Where a motor's 7.5 mm power lead enters its outlet box, we need a water-jet-proof seal. The datum is the foot of the box's front face, on the centreline; the box stands on a rubber gasket, flat but for a bead 0.9 wide and 0.25 high that crosses under this part from 4.3 to 5.2 back.

The front wall is 1.6 thick. Its arch for the lead is 7.7 wide, centred 5.4 above the gasket, and stays open down to it, widening by 3° a side. Behind the wall the box is 22.8 wide at the foot, 17.6 at the top and 10.6 high inside. At 5.2 back, a 9.8 flange crimped on the lead bears on this part, and passes on up to 100 N when someone pulls the lead.

The lead, with this part on it, is laid on the gasket first, and the box is screwed down over both. 40 °C, some oil. 50,000 a year.

The box comes down from above, so its closing stroke can do the squeezing. The grommet is a moulded NBR block shaped like the box's inside but larger: 11.7 mm high against 10.6, and 23.3 wide at the foot against 22.8. The sloping sides wedge it inward as the box is screwed down.

The hole is 7.0 mm, 0.25 a side under the lead. The block is 3.4 mm thick and begins 0.2 behind the front wall, which leaves the rubber some room to bulge. Its back lies at 5.2, against the flange.

The arch would stay open below the lead. A saddle fills it there, 8.1 mm wide at the foot and 3.6 high, reaching forward into the wall's thickness and hollowed to the lead.

The model, in build123d:

```python
"""Power grommet. The outlet's front chamber squeezes it onto the lead."""

import math
from build123d import *

BODY = 42
GASKET = 0.8  # its thickness once the box is screwed down
EDGE_R = 0.5
LEAD_TIGHT = 0.25
OUTLET_LENGTH = 24
OUTLET_BASE = 26
OUTLET_TOP = 20
OUTLET_FOOT = BODY / 2 + GASKET  # above the motor's axis
OUTLET_HIGH = 34 - OUTLET_FOOT
OUTLET_WALL = 1.6
POWER_LEAD_D = 7.5
POWER_LEAD_HIGH = 27.2  # above the motor's axis
POWER_GRIP = 3.6  # from the inside of the front wall to the grommet's back
POWER_SQUEEZE = 1.1
ARCH_LEAN = 3


def polar(radius, angle):
    return radius * math.cos(math.radians(angle)), radius * math.sin(math.radians(angle))


def tan(angle):
    return math.tan(math.radians(angle))


OUTLET_LEAD = POWER_LEAD_HIGH - OUTLET_FOOT

side = math.degrees(math.atan2(2 * OUTLET_HIGH, OUTLET_BASE - OUTLET_TOP))
with BuildPart() as grommet:
    with BuildSketch(Plane.YZ.offset(OUTLET_WALL + 0.2)) as block:
        Trapezoid(OUTLET_BASE - 2 * (OUTLET_WALL - POWER_SQUEEZE * polar(1, side)[0]), OUTLET_HIGH - OUTLET_WALL + POWER_SQUEEZE, side, align=(Align.CENTER, Align.MIN))
        fillet(block.vertices().group_by(Axis.Y)[-1], EDGE_R)
    extrude(amount=POWER_GRIP - 0.2)
    # The saddle under the lead closes the arch
    with BuildSketch(Plane.YZ.offset(0.3)):
        Trapezoid(POWER_LEAD_D + 2 * OUTLET_LEAD * tan(ARCH_LEAN), OUTLET_LEAD - 1.8, 90 - ARCH_LEAN, align=(Align.CENTER, Align.MIN))
    extrude(amount=OUTLET_WALL)
    with BuildSketch(Plane.YZ):
        with Locations((0, OUTLET_LEAD)):
            Circle(POWER_LEAD_D / 2 - LEAD_TIGHT)
    extrude(amount=OUTLET_LENGTH / 2, mode=Mode.SUBTRACT)

result = grommet.part
```
